Two angular-contact bearings, 45 x 75 x 16 mm, sit back to back at the front of a milling spindle, and this part keeps their outer rings apart. It stands still.
- Flange: one ground bore, 75 mm, for both bearings and the part, which slides in together with the shaft.
- Outer rings: their faces toward the part reach from 63.5 to 75 mm diameter.
- Inner spacer: turns with the shaft, 53 mm across and 28 mm long. The bearings' preload is right only when both spacers are equally long.
- Each tool release pushes the shaft forward, with up to 5.4 kN on a stuck holder. The push goes from the second bearing through this part to the first one's outer ring and the cover. Half a million releases are expected.
- 300 a year, each paired with its inner spacer.

Length is what matters here: any difference from the inner spacer changes the bearings' preload. The part is therefore a plain ring with two parallel faces and nothing else, so that both spacers can be ground to 28 mm together.

I use 100Cr6, turned, hardened and ground. It is the steel of the bearing rings, so it expands with them, and hard faces won't be dented by half a million releases.

The 65 mm bore keeps the ring on the faces of the outer rings, which begin at 63.5 mm, and leaves 6 mm round the turning inner spacer. Inside the chamfers the end faces have 919 mm², so a stuck holder loads them with 5,400 / 919 = 6 MPa. The ring shortens by less than 0.001 mm.

The outside is 74.96 mm. It slides through the 75 mm bore with the bearings and leaves the centring to them.

The model, in build123d:

```python
"""Outer spacer."""

from dataclasses import dataclass
from math import dist
from build123d import *

EDGE = 0.4  # chamfer on turned edges
SLIP = 0.04
FLANGE_D = 190
FRONT_BEARING = (45, 75, 16, 8.7, 18)
SPACING = 28


def steps(z, *lengths):
    """Corners (diameter, z) of a turned face, from (diameter, to z) or, for a cone, (diameter, diameter, to z)."""
    corners = []
    for *diameters, end in lengths:
        corners += [p for p in [(diameters[0], z), (diameters[-1], end)] if p not in corners[-1:]]
        z = end
    return corners


@dataclass
class Section:
    """A turned piece. Grooves (outside) and recesses (inside) are (root diameter, from z, to z)."""
    outside: list
    inside: list
    grooves: list = ()
    recesses: list = ()
    edge: float = EDGE

    def outline(self):
        """Corners (radius, z), with the square outer corners chamfered."""
        corners, outline = [(d / 2, z) for d, z in self.outside + self.inside[::-1]], []
        for a, b, c in zip(corners[-1:] + corners, corners, corners[1:] + corners[:1]):
            turn = ((b[0] - a[0]) * (c[1] - b[1]) - (b[1] - a[1]) * (c[0] - b[0])) / dist(a, b) / dist(b, c)
            if self.edge and b[0] and turn > 0.95 and min(dist(a, b), dist(b, c)) > 1.5 * self.edge:
                outline += [tuple(v + (w - v) * self.edge / dist(b, p) for v, w in zip(b, p)) for p in (a, c)]
            else:
                outline.append(b)
        return outline


def spun(corners):
    with BuildPart() as part:
        with BuildSketch(Plane.XZ):
            Polygon(*corners, align=None)
        revolve(axis=Axis.Z)
    return part.part


def tube(outside, bore, start, end):
    return spun([(bore / 2, start), (outside / 2, start), (outside / 2, end), (bore / 2, end)])


def turn(section):
    add(spun(section.outline()))
    for root, start, end in section.grooves:
        add(tube(FLANGE_D, root, start, end), mode=Mode.SUBTRACT)
    for root, start, end in section.recesses:
        add(tube(root, 0, start, end), mode=Mode.SUBTRACT)


OUTER_SPACER = Section(steps(0, (FRONT_BEARING[1] - SLIP, SPACING)), steps(0, (65, SPACING)))

with BuildPart() as spacer:
    turn(OUTER_SPACER)

result = spacer.part
```
